Behind the board stack of a panel loader stand three upright stops, which keep boards off the machine's posts when they are pushed in by hand; they aren't there to carry the machine. Each stands on the flat top of a floor leg, a tube 140 mm wide with 8 mm corners, 95 mm above the floor, and a 3 mm lid closes it at 1,020 mm; two of them are also joined at the back, near the top, to rails of the frame, through which they share the tilting moment of the machine's overhung arm, 3.3 kN m at rest and less than twice that when the lift starts or brakes. One of the three also holds a switch case on its outer side, by two M4 screws on its middle line at 896 and 984 mm above the floor, and steadies a cabinet behind it by two M4 screws at 345 and 865 mm, 22 mm from its middle toward the saw; all three should be alike, 120 a year, for a dusty indoor shop.

Hand pushes over a metre of height need a stiff post with a broad flat face, which square tube gives without further work. I take S235 tube, 100 x 100 x 4, sawn to 1,020 - 95 - 3 = 922 mm. On a 140 mm leg it leaves 20 mm on each side, 12 mm of it flat, for the weld. Even if one stop took twice the arm's 3.3 kN m, the tube's 45.3 cm3 would see 146 N/mm2, under two thirds of the steel's yield of 235.

The four M4 threads are tapped straight through the 4 mm wall, which gives more than five turns, enough for a switch case and a cabinet's back. They sit 250 and 770 mm from the foot on the rear face, and 801 and 889 mm on the side. Every stop gets them, although only one uses them: the tube is closed at both ends, and the threads let the air out during welding. That also keeps it to one part.

CAD program (CadQuery, mm):

```python
"""Stack stop, drawn lying: x runs up from its foot, which stands 95 above the floor, y toward the saw and z to the rear.
Its threads vent it; on one of the three stops they steady the cabinet and carry the switch case."""

import cadquery as cq

BASE_TUBE = (150, 80, 5)
MAIN_TUBE = (150, 150, 6)
STOP_TUBE = (100, 100, 4)
HALF = MAIN_TUBE[0] / 2
CAP_T = 3
FOOT_T = 15
LEG_X = (-1740, -650, 70)
BASE_TOP = FOOT_T + BASE_TUBE[1]
POST_X = (-1130, -90)
STOP_TOP = 1020
STOP_L = STOP_TOP - CAP_T - BASE_TOP
CABINET = (550, 250, 600)
CABINET_Z0 = 305
CABINET_X = POST_X[0] - HALF - CABINET[0] / 2
CABINET_BACK_SCREWS = [(-238, z) for z in (40, 560)]
STATION_Z = 940
STATION_SCREWS = 88


def pair(span):
    return (-span / 2, span / 2)


def tube(w, h, wall, length):
    """Cold-formed hollow section (EN 10219), across x."""
    outer = cq.Workplane("YZ").rect(w, h).extrude(length).edges("|X").fillet(2 * wall)
    inner = cq.Workplane("YZ").rect(w - 2 * wall, h - 2 * wall).extrude(length).edges("|X").fillet(wall)
    return outer.cut(inner)


cabinet_holes = (
    cq.Workplane("XY", origin=(0, 0, STOP_TUBE[1] / 2))
    .pushPoints([(CABINET_Z0 + z - BASE_TOP, CABINET_X + x - LEG_X[0]) for x, z in CABINET_BACK_SCREWS])
    .circle(4 / 2)
    .extrude(-STOP_TUBE[2])
)
station_holes = (
    cq.Workplane("XZ", origin=(0, -STOP_TUBE[0] / 2, 0))
    .pushPoints([(STATION_Z + z - BASE_TOP, 0) for z in pair(STATION_SCREWS)])
    .circle(4 / 2)
    .extrude(-STOP_TUBE[2])
)
stop = tube(*STOP_TUBE, STOP_L).cut(cabinet_holes).cut(station_holes)

result = stop
```
